Seal the plastic cap of a robot's wrist joint against wiping with disinfectant. There are three such caps on each robot, so six seals a year.

The joint's housing is a round barrel, 78 mm outside and 71 mm inside, cut off at a slant of 15°. The cap's rim lies on that slanted face and follows it. Three screws pull the cap down until its posts meet fixed stops, which leaves 1 mm between rim and housing. The screws are M3 into brass, and the cap is a thin printed shell, so it can't press hard. Inside are a circuit board and its plugs, which need the full opening. The cap comes off for service, and the seal must stay behind on the housing.

A slanted cut through a round barrel is an ellipse, so a round ring wouldn't follow the rim. The outline is 77.6 mm one way and 77.6/cos 15° = 80.3 mm the other. The opening is 71 by 73.5 mm and matches the housing's, so nothing hangs over the board. The outer edge stays 0.2 mm inside the barrel all round, which keeps it from bulging out where cloths would catch it.

The cap can press only lightly, so the material has to be soft: closed-cell foam, which also doesn't soak up disinfectant. At 1.5 mm thick it is squeezed by a third when the posts meet their stops. The stops set that squeeze, not the fitter's hand.

It is flat and simply cut from sheet. Glued to the housing's face, it stays in place when the cap comes off.

The part in CadQuery (millimetres):

```python
"""Small cap gasket."""

import math
import cadquery as cq

RIM_SLANT = 15
GASKET_T = 1.5
d = 78
room_d = 71

slant = math.cos(math.radians(RIM_SLANT))
outer_r = (d - 0.4) / 2
inner_r = room_d / 2

gasket = (
    cq.Workplane("XY")
    .ellipse(outer_r / slant, outer_r)
    .ellipse(inner_r / slant, inner_r)
    .extrude(GASKET_T)
)

result = gasket
```
